- Carries and turns the plastic auger of a small snow thrower at 2,400 rpm.
- Datum: the auger's middle; the belt is on the left.
- Two steel drivers in the auger's ends, 121 to 129 mm either side, have hexagon bores 13.1 mm across flats.
- Ball bearings 12 × 32 × 10 mm: the left one from 137 to 147 mm, the right one from 138.5 to 148.5 mm. Loose spacers, 8 mm long and 18 mm outside, stand inboard of both bearings and outboard of the left one.
- Pulley hub: from 155 to 176 mm on the left, bore 12.1 mm with two flats 10.1 mm apart.
- The shaft is pushed in from the left, with auger and bearing holders already in place.
- Bearings' inner rings and hub must be clamped endways.
- Jam: 7.5 N m, with a belt pull of 470 N at 171 mm.
- Wet snow and salt. 50,000 a year.

Because the shaft slides in through both drivers, nothing on it may be larger than their bores. Hexagon bar, 13 mm across flats, does this as it comes: the bar itself is the drive. It is C45 steel, sawn, turned at both ends and zinc plated against the wet.

The ends measure 11.99 mm over the zinc, so bearings and spacers slide on. 8 µm of zinc adds 0.016 mm to the diameter, so the steel is turned to 11.97 mm. The steps where the hexagon stops locate the spacers. On the right it runs on to 130.5 mm, 1.5 mm further than on the left, because that bearing sits further out.

Two milled flats, 10 mm apart, drive the pulley. Each end has an M6 thread, 14 mm deep, for a clamping screw. The shaft stops 1.5 mm inside the hub's face and 1 mm inside the right bearing's, so a washer pulls on them and not on the shaft.

The belt bends the left journal: 470 N × 29 mm is 13.6 N m, or 80 MPa in 12 mm of steel.

The model, in CadQuery:

```python
"""Auger shaft, drawn upright: z runs from the auger's middle toward the belt, so left is up."""

from math import cos, pi
import cadquery as cq

SHAFT_AF = 13
HEX_X = 129
SLEEVE_L = 8
BIG = (12, 32, 10)
BIG_FLATS = 10
EASY = 0.01
BEARING_X, FLOAT = HEX_X + SLEEVE_L, 1.5
PULLEY_X = BEARING_X + BIG[2] + SLEEVE_L
SHAFT_END_X = 174.5
SHAFT_RIGHT_X, END_TAP = BEARING_X + FLOAT + BIG[2] - 1, 14


def end_hole(z, way):
    """M6 in a shaft's end."""
    profile = [(0, 0), (3, 0), (3, END_TAP), (2.5, END_TAP), (2.5, END_TAP + 3), (0, END_TAP + 4.5)]
    return (
        cq.Workplane("XZ")
        .polyline([(r, z + way * depth) for r, depth in profile])
        .close()
        .revolve(360, (0, 0), (0, 1))
    )


AUGER_JOURNAL = BIG[0] - EASY

journal = (
    cq.Workplane("XY", origin=(0, 0, -SHAFT_RIGHT_X))
    .circle(AUGER_JOURNAL / 2)
    .extrude(SHAFT_RIGHT_X + SHAFT_END_X)
)

pulley_flats = (
    cq.Workplane("XY", origin=(0, 0, PULLEY_X - 1))
    .pushPoints([(0, BIG_FLATS / 2 + 3), (0, -BIG_FLATS / 2 - 3)])
    .rect(20, 6)
    .extrude(SHAFT_END_X - PULLEY_X + 1)
)

hexagon = (
    cq.Workplane("XY", origin=(0, 0, -HEX_X - FLOAT))
    .polygon(6, SHAFT_AF / cos(pi / 6))
    .extrude(2 * HEX_X + FLOAT)
)

result = (
    journal
    .cut(pulley_flats)
    .union(hexagon)
    .cut(end_hole(-SHAFT_RIGHT_X, 1))
    .cut(end_hole(SHAFT_END_X, -1))
)
```
